Three steel jaws, 31.89 mm wide, slide in radial channels in the face of an aluminium gripper body. This part closes them and is the jaws' floor. At worst a jaw presses 7.5 kN on it near the rim.

Datum: gripper axis and body face, with the body above. The body is 146 mm across. Jaw lines are at 60, 180 and 300°. The body has M6 threads at radius 26 mm at 0, 120 and 240°, and 60 mm out along each jaw line, 21.5 mm to either side. Two 4 mm dowels, pressed into the body, stand 2.5 mm proud, 46 mm out and 22 mm left of the lines at 60 and 180°. At 0, 120 and 240° mounting screws enter through round-ended recesses, 14 mm wide, centred at radius 66.7 mm and open to the outside. Chips and coolant, up to 150 °C. 250 a year.

Hard steel jaws rub on this face under 7.5 kN, so it has to be hard as well: 42CrMo4, laser cut from plate, drilled, hardened, and ground on both faces. It is then blackened.

I make it 6 mm thick and 146 mm across, flush with the body. A load at the rim tips the plate about its inner screws, so the two screws beside the jaw take about 4.8 kN each. An M6 at 12 N m clamps with roughly 10 kN, so the plate stays down. The heads sink into 13.8 mm countersinks.

Three notches follow the recesses, so the mounting screws can be reached with the plate on. The dowel holes are 4.2 mm and blind, 3 mm deep. When the aluminium body is hot it loosens its grip on the dowels, and the blind holes keep them from falling out. A 1.5 mm bevel runs round the outer face.

CAD program (CadQuery, mm):

```python
"""Shield plate. Origin in the outer face."""

from math import cos, hypot, radians, sin
import cadquery as cq

BODY_D = 146
BODY_R = BODY_D / 2
EDGE = 0.3
LAND_ANGLES = (0, 120, 240)
JAW_ANGLES = (60, 180, 300)
BOLT_R = 66.7
RECESS_W = 14
PLATE_RIM_T, PLATE_CORNER_R = 4.5, 2
PLATE_BEVEL = 1.5  # round the outer face
PLATE_T = PLATE_RIM_T + PLATE_BEVEL
PLATE_SINK_D = 13.8
PLATE_INNER_R, PLATE_SCREW_X, PLATE_SCREW_Y = 26, 60, 21.5  # close beside the jaws, which bear on the plate
PLATE_DOWEL_X, PLATE_DOWEL_Y = 46, 22
PLATE_DOWEL_HOLE_D, PLATE_DOWEL_HOLE_L = 4.2, 3  # blind, so that the dowels stay in when the body is hot
M6_CLEAR_D = 6.6


def polar(radius, angle, side=0):
    """The point at this radius and angle, moved sideways to the left."""
    c, s = cos(radians(angle)), sin(radians(angle))
    return radius * c - side * s, radius * s + side * c


PLATE_SCREWS = [polar(PLATE_INNER_R, a) for a in LAND_ANGLES] + [
    polar(PLATE_SCREW_X, a, s * PLATE_SCREW_Y) for a in JAW_ANGLES for s in (-1, 1)]
PLATE_DOWELS = [polar(PLATE_DOWEL_X, a, PLATE_DOWEL_Y) for a in JAW_ANGLES[:2]]


# The three screw recesses, open to the wall.
recesses = (
    cq.Workplane("XY")
    .polarArray(BOLT_R + RECESS_W / 2, LAND_ANGLES[0], 360, len(LAND_ANGLES))
    .slot2D(2 * RECESS_W, RECESS_W)
    .extrude(PLATE_T)
)

plate = (
    cq.Workplane("XY")
    .circle(BODY_R)
    .extrude(PLATE_T)
    .cut(recesses)
    .edges("|Z")
    .filter(lambda e: hypot(e.Center().x, e.Center().y) > BODY_R - 0.01)
    .fillet(PLATE_CORNER_R)
    .faces("<Z")
    .edges()
    .chamfer(PLATE_BEVEL)
)

# seen from underneath, y points the other way
plate = (
    plate.faces("<Z")
    .workplane(origin=(0, 0, 0))
    .pushPoints([(x, -y) for x, y in PLATE_SCREWS])
    .cskHole(M6_CLEAR_D, PLATE_SINK_D, 90)
)

plate = (
    plate.faces(">Z")
    .workplane(origin=(0, 0, 0))
    .pushPoints(PLATE_DOWELS)
    .cskHole(PLATE_DOWEL_HOLE_D, PLATE_DOWEL_HOLE_D + 2 * EDGE, 90, PLATE_DOWEL_HOLE_L)
)

result = plate
```
